Under a machine's control desk sits a stiff carrier plate, fixed to the post that holds the desk up. This part encloses the plate and passes the desk's load to it. Datum is the point where the post's axis meets the plate's underside, which is parallel to the desk and 20 mm below it. The desk's steel floor reaches 205 mm to either side, 169 mm forward and 98 mm back. The plate is 6 mm thick and reaches 189 mm to the sides, 153 mm forward and 82 mm back. The post's collar, a 60.3 mm pipe, comes up from below at 20 degrees to the plate's normal and is welded to its underside. An operator leaning on the keyboard shelf tips the desk forward with about 100 N·m. Quantity: 120 a year.

A shallow tray does both jobs: its floor lies under the plate and its four walls meet the desk's floor. I make it from 2 mm DC01, laser cut and folded, 390 x 247 mm outside and 22 mm high. It stays 10 mm inside the desk's edge all round, which leaves a ledge for the weld, and there are 4 mm between wall and plate.

The 100 N·m become a pair of forces on the front and rear walls, 247 mm apart, about 400 N each. Spread along walls 380 mm long, that is nothing for 2 mm sheet.

The floor hangs under the plate, so the desk's weight and the tipping pull it off at the front. The 4 mm beside the plate are too narrow for a torch, and a weld round the collar's hole alone would leave the thin floor to bend. So the floor has eight 10 mm holes for plug welds from below, four in a row 15 mm inside the plate's front edge and four 15 mm inside its rear edge, 100 mm apart. Each front weld then takes about 100 N of the tipping, 20 mm from the wall. That is 2 N·m on a strip of floor 40 mm wide, or 75 MPa, and DC01 yields at 140 MPa or more.

The floor has a 72 mm hole. Cut at 20 degrees, the collar is a 64 mm oval, so about 4 mm stays free for its weld to the plate. The corners are left open by 5 mm so that the folds don't tear.

The model, in build123d:

```python
"""Desk pan. The origin is the middle of the desk's upper rear edge; x runs to the right, y to the rear and z up, square to the plate.
The brief's datum lies at (0, -97.5, -75)."""

import math
from functools import cache
from build123d import *

SKIN = 2
POST_X = 170
DESK_AT = (66, 1079)
DESK_TILT = 20
DESK_W = 410
DESK_L = 267
DESK_H = 55
PAN_H = 22
PLUG_D = 10
PLUG_XS = (-150, -50, 50, 150)
PLUG_YS = (31 - DESK_L, -31)  # 15 inside the plate's front and rear edges
CUT = Mode.SUBTRACT
WAYS = {"+X": (1, 0, 0), "-X": (-1, 0, 0), "+Y": (0, 1, 0), "-Y": (0, -1, 0), "+Z": (0, 0, 1), "-Z": (0, 0, -1)}


def both(half):
    return -half, half


def pull(sketch, axis, span, mode=Mode.ADD):
    """Extrudes a sketch along an axis. Its coordinates are (y, z) along X, (x, z) along Y and (x, y) along Z."""
    low, high = sorted(span)
    plane = {"X": Plane.YZ.offset(low), "Y": Plane.XZ.offset(-low), "Z": Plane.XY.offset(low)}[axis]
    extrude(plane * sketch, amount=high - low, dir=WAYS["+" + axis], mode=mode)


def outline(points):
    """A polygon; a third number rounds that corner."""
    with BuildSketch() as sketch:
        Polygon(*[p[:2] for p in points], align=None)
        for radius in sorted({p[2] for p in points if len(p) > 2}):
            fillet([v for v in sketch.vertices() if any(p[2:] == (radius,) and math.dist(p[:2], (v.X, v.Y)) < 1e-4 for p in points)], radius)
    return sketch.sketch


def prism(axis, span, points, mode=Mode.ADD):
    pull(outline(points), axis, span, mode)


def rounds(axis, span, d, centres=((0, 0),), mode=Mode.ADD):
    with BuildSketch() as sketch:
        with Locations(*centres):
            Circle(d / 2)
    pull(sketch.sketch, axis, span, mode)


def fold(axis, span, path, t=SKIN, radius=None):
    """Folded sheet that lies on the left of the path, with bend radii."""
    radius = radius or (t if t < 6 else 1.5 * t)
    ways = [(Vector(b) - Vector(a)).normalized() for a, b in zip(path, path[1:])]
    near, far = [], []
    for point, before, after in zip(path, ways[:1] + ways, ways + ways[-1:]):
        across = Vector(point) + Vector(-before.Y - after.Y, before.X + after.X) * (t / (1 + before.dot(after)))
        turn = before.cross(after).Z
        radii = ((), ()) if abs(turn) < 1e-9 else ((radius + t,), (radius,)) if turn > 0 else ((radius,), (radius + t,))
        near.append((*point, *radii[0]))
        far.append((across.X, across.Y, *radii[1]))
    prism(axis, span, near + far[::-1])


DESK = Pos(POST_X, *DESK_AT) * Rot(DESK_TILT, 0, 0)
PAN_Z = DESK_AT[1] - (DESK_H + PAN_H - SKIN + DESK_AT[0] * math.sin(math.radians(DESK_TILT))) / math.cos(math.radians(DESK_TILT))
OVER_POST = (0, (DESK.inverse() * Pos(POST_X, 0, PAN_Z)).position.Y)


def desk_tray(inset, low, top, t, hole, relief):
    half, front = DESK_W / 2 - inset, inset - DESK_L
    fold("Y", (front + relief, -inset - relief), [(-half, top), (-half, low), (half, low), (half, top)], t)
    fold("X", both(half - relief), [(front, top), (front, low), (-inset, low), (-inset, top)], t)
    rounds("Z", (low, low + t), hole, [OVER_POST], CUT)


@cache
def make_desk_pan():
    with BuildPart() as pan:
        desk_tray(10, -DESK_H - PAN_H, -DESK_H, SKIN, 72, 5)
        rounds("Z", (-DESK_H - PAN_H, SKIN - DESK_H - PAN_H), PLUG_D, [(x, y) for x in PLUG_XS for y in PLUG_YS], CUT)  # for plug welds to the plate
    return pan.part


result = make_desk_pan()
```
